This arm carries the drive pin that moves a model boat's tiller. It fixes to a standard round servo horn, 20 mm across and 2 mm thick, with 2.4 mm holes 7 mm either side of the axis.

From the servo's axis and the horn's top face:

- the steel pin, 2.5 × 12 mm, grooved over its lower half to 2.6 mm across the ridges, stands upright at 17 mm radius with its top 12 mm up;
- the tiller's underside passes 9 mm up at the pin and 8 mm up at its lowest over the arm, and the arm swings 45° each way beneath it;
- the horn's central screw has a head 5.6 mm across and 2.4 mm high, and must stay reachable.

With the rudder jammed at full helm and the servo stalled, the pin sees 69 N, acting 10.5 mm up. Spray is normal. We need one.

The pin tries to tip in its hole, and that sets the thickness. At 6 mm, the 69 N acts 7.5 mm above the hole's middle. The edge pressure is 69 / (2.5 × 6) + 6 × 517 / (2.5 × 6²) ≈ 39 MPa, and acetal bears about 65. At 4 mm it would pass 90. Six millimetres still leaves about 2 mm under the tiller.

Acetal hardly swells in spray and grips a pressed pin. The outline is laser-cut from sheet and the small holes are drilled.

The arm is 7.5 mm wide and widens to 10.5 mm round the servo's axis, where a 6.2 mm bore lets the horn screw and its driver through. The junctions have 3 mm fillets. Two 1.8 mm pilots, 7 mm either side, take screws from below through the horn, with 3 mm of material between each pilot and the bore.

The model, in FreeCAD:

```python
"""Steering crank. Screwed onto the horn, it carries the drive pin close under the tiller."""

import FreeCAD as App
import Part
from FreeCAD import Vector

HORN_HOLES = [(-7, 0), (7, 0)]
HORN_ARM = 17
CRANK_W, CRANK_T = 7.5, 6
CRANK_D, CRANK_PILOT, CRANK_BORE = 10.5, 1.8, 6.2
DRIVE_PIN_D = 2.5


def crank_outline():
    x0, x1, r = HORN_HOLES[0][0], HORN_ARM, CRANK_W / 2
    outline = [
        Part.LineSegment(Vector(x0, -r, 0), Vector(x1, -r, 0)),
        Part.Arc(Vector(x1, -r, 0), Vector(x1 + r, 0, 0), Vector(x1, r, 0)),
        Part.LineSegment(Vector(x1, r, 0), Vector(x0, r, 0)),
        Part.Arc(Vector(x0, r, 0), Vector(x0 - r, 0, 0), Vector(x0, -r, 0)),
    ]
    return Part.Face(Part.Wire([c.toShape() for c in outline]))


def hole(x, y, d):
    return Part.makeCylinder(d / 2, CRANK_T + 2, Vector(x, y, -1))


crank = crank_outline().extrude(Vector(0, 0, CRANK_T))
crank = crank.fuse(Part.makeCylinder(CRANK_D / 2, CRANK_T)).removeSplitter()
corners = [
    e for e in crank.Edges
    if abs(e.CenterOfMass.z - CRANK_T / 2) < 0.01
    and abs(e.CenterOfMass.x) < CRANK_D / 2
    and abs(e.CenterOfMass.y) > 1
]
crank = crank.makeFillet(3, corners)

crank = crank.cut(hole(0, 0, CRANK_BORE))  # the horn's screw is reached through here
crank = crank.cut(hole(HORN_ARM, 0, DRIVE_PIN_D))
for x, y in HORN_HOLES:
    crank = crank.cut(hole(x, y, CRANK_PILOT))

result = crank
Part.show(result)
```
